- Carries a sewing foot and turns it about the needle.
- Datum: the underside of the foot's collar, heights upward.
- Foot: bore 15.02 from 0 to 9, held by an M3 set screw at 3.5. Its top is a 17.5 mm land.
- Ball bearing 6802 (15 x 24 x 5) from 9 to 14; its inner ring should be held between foot and sleeve. A cover ring above it, to 16, has a 21 mm hole.
- Drive gear: module 1, 34 teeth, axis 30 mm away. With the foot raised it spans 18 to 37; the foot then moves down up to 23.5 mm and must stay in mesh.
- The casting above is at 49 with the foot raised, and the foot can rise 1 mm more.
- An 8 mm needle bar and its thread run through the middle. At the threading position a hand must reach the needle's screw at 20 and the thread at 23 to 25.5.
- Torque: 0.4 N m peak. 300 a year.

A 30 mm centre distance and 34 teeth leave 26 teeth for the sleeve. Teeth and journal are one piece of C45, turned and hobbed, so they stay concentric; the steel is then blackened.

The 15 mm journal takes foot and bearing. A 17.5 mm shoulder at 14 mm holds the inner ring against the foot's land and passes the 21 mm cover ring.

The teeth run from 30 to 47 mm. Raised, they overlap the drive gear by 7 mm; fully down, by 5.5 mm. The top keeps 1 mm from the casting at the highest lift. The tooth load is small, 0.4 / 0.013 = 31 N.

The 10.5 mm bore leaves 1.25 mm round the needle bar for the thread. A window 5 mm wide, from 17.5 to 29 mm, reaches both the needle's screw and the thread. The foot's set screw bears on a flat 7 mm from the axis, which leaves 1.75 mm of wall.

The model, in FreeCAD:

```python
"""Foot sleeve. The brief's datum, the underside of the foot's collar, lies at z = 38."""

import math
import FreeCAD as App
import Part
from FreeCAD import Vector

LEAD = 0.4
BACKLASH = 0.1
CARRIER_Z = (45.5, 52)
FOOT_ANGLE = 45
SLEEVE_TEETH = 26
SLEEVE_GEAR_Z = (68, 85)
SLEEVE_SLOT = (5, 58, 64.5)
TURN_AT = (-18, 24)
BEARINGS = {6202: (15, 35, 11), 6002: (15, 32, 9), 6001: (12, 28, 8), 6802: (15, 24, 5), 6805: (25, 37, 7), 688: (8, 16, 5)}
REAR = Vector(0, 1, 0)
UP = Vector(0, 0, 1)


def polar(r, angle):
    return Vector(r * math.cos(math.radians(angle)), r * math.sin(math.radians(angle)), 0)


def heading(a, b):
    return math.degrees(math.atan2(b[1] - a[1], b[0] - a[0]))


def slot(x, y, z0, z1, width):
    """An upright slot across Y, between the centres of its round ends."""
    r = width / 2
    return Part.Face(Part.Wire([
        Part.LineSegment(Vector(x + r, y, z0), Vector(x + r, y, z1)).toShape(),
        Part.Arc(Vector(x + r, y, z1), Vector(x, y, z1 + r), Vector(x - r, y, z1)).toShape(),
        Part.LineSegment(Vector(x - r, y, z1), Vector(x - r, y, z0)).toShape(),
        Part.Arc(Vector(x - r, y, z0), Vector(x, y, z0 - r), Vector(x + r, y, z0)).toShape(),
    ]))


def spur(teeth):
    """Involute teeth of module 1 and 20 degrees; one points along x."""
    pitch, base = teeth / 2, teeth / 2 * math.cos(math.radians(20))
    root, tip = pitch - 1.25, pitch + 1
    involute = lambda r: math.tan(a := math.acos(min(base / r, 1))) - a
    half = lambda r: math.degrees((math.pi / 2 - BACKLASH) / teeth + involute(pitch) - involute(r))
    edges = []
    for k in range(teeth):
        at, after = 360 * k / teeth, 360 * (k + 1) / teeth
        rise = [polar(r, at - half(r)) for r in (root, pitch, tip)]
        fall = [polar(r, at + half(r)) for r in (tip, pitch, root)]
        edges += [
            Part.Arc(*rise).toShape(),
            Part.LineSegment(rise[-1], fall[0]).toShape(),
            Part.Arc(*fall).toShape(),
            Part.LineSegment(fall[-1], polar(root, after - half(root))).toShape(),
        ]
    return Part.Face(Part.Wire(edges))


def turned(*points):
    """Revolves (diameter, z) points about Z."""
    profile = [Vector(d / 2, 0, z) for d, z in points]
    return Part.Face(Part.makePolygon(profile + profile[:1])).revolve(Vector(0, 0, 0), UP, 360)


SLEEVE_ANGLE, COLLAR_Z = heading((0, 0), TURN_AT), (38, 45)

(low, high), journal = SLEEVE_GEAR_Z, BEARINGS[6802][0]
sleeve = turned(
    (0, COLLAR_Z[0]),
    (journal - 2 * LEAD, COLLAR_Z[0]),
    (journal, COLLAR_Z[0] + LEAD),
    (journal, CARRIER_Z[1]),
    (17.5, CARRIER_Z[1]),
    (17.5, low),
    (0, low),
)
gear = spur(SLEEVE_TEETH)
gear.translate(UP * low)
sleeve = sleeve.fuse(gear.extrude(UP * (high - low))).removeSplitter()
sleeve = sleeve.cut(Part.makeCylinder(10.5 / 2, high - COLLAR_Z[0], Vector(0, 0, COLLAR_Z[0])))

# for threading, and for the key of the needle's screw
width, slot_low, slot_high = SLEEVE_SLOT
sleeve = sleeve.cut(slot(0, -journal, slot_low, slot_high, width).extrude(REAR * journal))

flat = Part.makeBox(12, 2, COLLAR_Z[1] - COLLAR_Z[0], Vector(-6, -9, COLLAR_Z[0]))
flat.rotate(Vector(0, 0, 0), UP, FOOT_ANGLE - SLEEVE_ANGLE)
sleeve = sleeve.cut(flat)

result = sleeve.removeSplitter()
Part.show(result)
```
